- One of five parallel conductors that cross a distribution box and carry 250 A on to the next.
- Section: 12 mm high, 10 mm deep. The next boxes' bars and every hook-on clamp require it.
- Supports stand at x = -285, -35 and +285 mm from the box's middle, each with a slot 12.4 mm wide and a cap that clamps the front face.
- The box is 640 mm wide over its open side walls; the part may not stand out of them.
- Clamps and terminals may sit anywhere between supports, and are moved in later years.
- Short circuit: 17 kA peak in neighbours 60 mm away, which pushes along the 12 mm side.
- Slid in endwise. 10,000 a year.

With the section given, the choices are metal, length and whether to drill. I take copper ETP. At 250 A the density is 250 / 120 = 2.1 A/mm², and a bar warmed to 70 °C loses 250² x 0.021 x 0.638 / 120 = 7.0 W. Aluminium would lose about 11 W in a closed box, and its oxide is a poor partner for clamps that get moved.

There are no holes. Clamps can then sit anywhere, and no section is weakened.

The longest span is 320 mm. The fault force on it is 0.2 x 17² x 320 / 60 = 308 N, and as a simple beam the bar sees 308 x 320 / 8 / 240 = 51 MPa, well within drawn copper.

I saw it from drawn bar at 638 mm, so each end stays 1 mm inside the wall. The long edges keep the drawn bar's 0.5 mm radius, which helps it slide through the slots.

CAD program (CadQuery, mm):

```python
"""Busbar. Z = 0 is the contact face."""

import cadquery as cq

BAR_W = 12
BAR_T = 10
BAR_LENGTH = 638
BAR_EDGE_R = 0.5

bar = (
    cq.Workplane("XY", origin=(0, 0, -BAR_T / 2))
    .box(BAR_LENGTH, BAR_W, BAR_T)
    .edges("|X")
    .fillet(BAR_EDGE_R)
)

result = bar
```
